Please design the small plate that holds a charging cable's gland, at the top of a steel trough in the cabinet's side. Its upper face is inside the cabinet, its lower face outdoors in rain and road salt.

The gland's axis is the datum. The trough is half round about it, with an inside radius of 39 mm and walls 2 mm thick. Its straight flanks run on, 78 apart inside, to the cabinet's skin 56 mm from the axis. The trough's top edge is square to the axis, and plate, trough and skin must be watertight where they meet.

The gland is M50 x 1.5, with 12 mm of thread, a hexagon of 64 outside and a lock nut inside, 60 across flats and 6 thick. It holds less than half of 2.46 m of cable at 2.2 kg/m. The cable carries 250 A DC, out and back.

Two per cabinet, 1600 a year.

The load is small, under 2.46 / 2 × 2.2 × 9.81 = 27 N, so what matters is a flat seat and a tight weld. I use 2 mm DC01 steel, like the trough's wall, because equal thicknesses weld without burning through. It is laser cut and powder coated after welding. Steel is safe round this cable: both directions of the direct current pass the same hole, so it induces no heat.

The outline is a half circle of 41 mm radius with straight sides 82 apart, which end 56 mm from the hole's centre. The plate thus covers the trough's edge, and the seam can be welded from outside it. A plate let into the trough would need welding in a corner.

The hole is 50.3 mm. With 80 µm of coating on its wall it still passes the M50 thread. The gland's hexagon bears on nearly 7 mm of metal round it. Of the 12 mm thread, 10 remain inside for the 6 mm nut.

The part in FreeCAD (millimetres):

```python
"""Gland seat, placed as in the cabinet: x runs along the side wall, y out from its face, z up from the ground.

The gland's axis meets the plate's lower face at (0, -63.6, 337.8). On its way down it leans outward, 20 degrees from plumb.
"""

import FreeCAD as App
import Part
from FreeCAD import Vector

X = Vector(1, 0, 0)
T = 2  # sheet of plate and trough
POCKET_TOP = 368
SCOOP_R, SCOOP_TILT, SCOOP_TOP, SCOOP_REACH = 39, 20, 357, 56  # the gland stands this far in from its seat's upper edge

SEAT_EDGE = App.Placement(Vector(0, SCOOP_TOP - POCKET_TOP, SCOOP_TOP), App.Rotation(X, 180 + SCOOP_TILT))  # y inward, z along the cable
GLAND_PLANE = SEAT_EDGE * App.Placement(Vector(0, SCOOP_REACH, 0), App.Rotation())


def seat_outline(r):
    arc = Part.Arc(Vector(r, 0, 0), Vector(0, r, 0), Vector(-r, 0, 0)).toShape()
    sides = Part.makePolygon([
        Vector(-r, 0, 0),
        Vector(-r, -SCOOP_REACH, 0),
        Vector(r, -SCOOP_REACH, 0),
        Vector(r, 0, 0),
    ])
    return Part.Face(Part.Wire([arc] + sides.Edges))


part = seat_outline(SCOOP_R + T).extrude(Vector(0, 0, -T))
part = part.cut(Part.makeCylinder(50.3 / 2, T, Vector(0, 0, -T)))  # gland hole M50

result = part.transformed(GLAND_PLANE.toMatrix())
Part.show(result)
```
